People pull down on a brewer's hot water faucet, which is mounted in a front panel of 1 mm stainless sheet. This part backs up the panel from behind.

All sizes are from the faucet's axis.

- Faucet: M16 shank with one flat, 7 mm from the axis toward the panel's nearer side edge. Its nut is 24 mm across flats.
- Load: 80 N down, up to 65 mm in front of the panel, so 5.2 N m.
- Free space behind the panel: 33 mm down to the head's floor, 72 mm up to the panel's top, 17.5 mm toward the near edge, where a rounded corner starts, and 44 mm the other way to the control board's housing.
- The faucet must not turn in its hole.
- Warm, damp air; the part is joined to the panel for good.
- Quantity: 3,000 a year.

A 5.2 N m pull would dish a 1 mm panel round the nut. A flat plate of 2 mm is eight times as stiff for the same width, since stiffness goes with thickness cubed. It is 304, like the panel, so that the two can be welded together, and laser cut with no folds.

The plate is 96 mm high, from 32 mm below the axis to 64 mm above it. That uses nearly the whole height of the panel, and spreads the moment toward the panel's lower edge, at the head's floor, and its top. At 34 mm wide it leaves about 3 mm beyond the nut's corners, and 0.5 mm to the panel's rounded corner. Its own corners have a 3 mm radius.

The hole is 16.6 mm with a flat 7.3 mm from the axis. This gives the shank 0.3 mm all round and keeps the faucet upright while its nut is tightened.

The part in CadQuery (millimetres):

```python
"""Faucet plate."""

import cadquery as cq

T, PLATE = 1, 2  # thickness of the panel's sheet and of this plate
FAUCET = (75, 34)
FAUCET_PLATE = (34, 96)


def faucet_hole():
    # a flat keeps the faucet upright
    flat = cq.Workplane("XY").center(8.3, 0).rect(2, 16).extrude(PLATE)
    return cq.Workplane("XY").circle(8.3).extrude(PLATE).cut(flat)


plate = (
    cq.Workplane("XY")
    .center(0, 2 * T - FAUCET[1] + FAUCET_PLATE[1] / 2)
    .rect(*FAUCET_PLATE)
    .extrude(PLATE)
    .edges("|Z")
    .fillet(3)
    .cut(faucet_hole())
)

result = plate
```
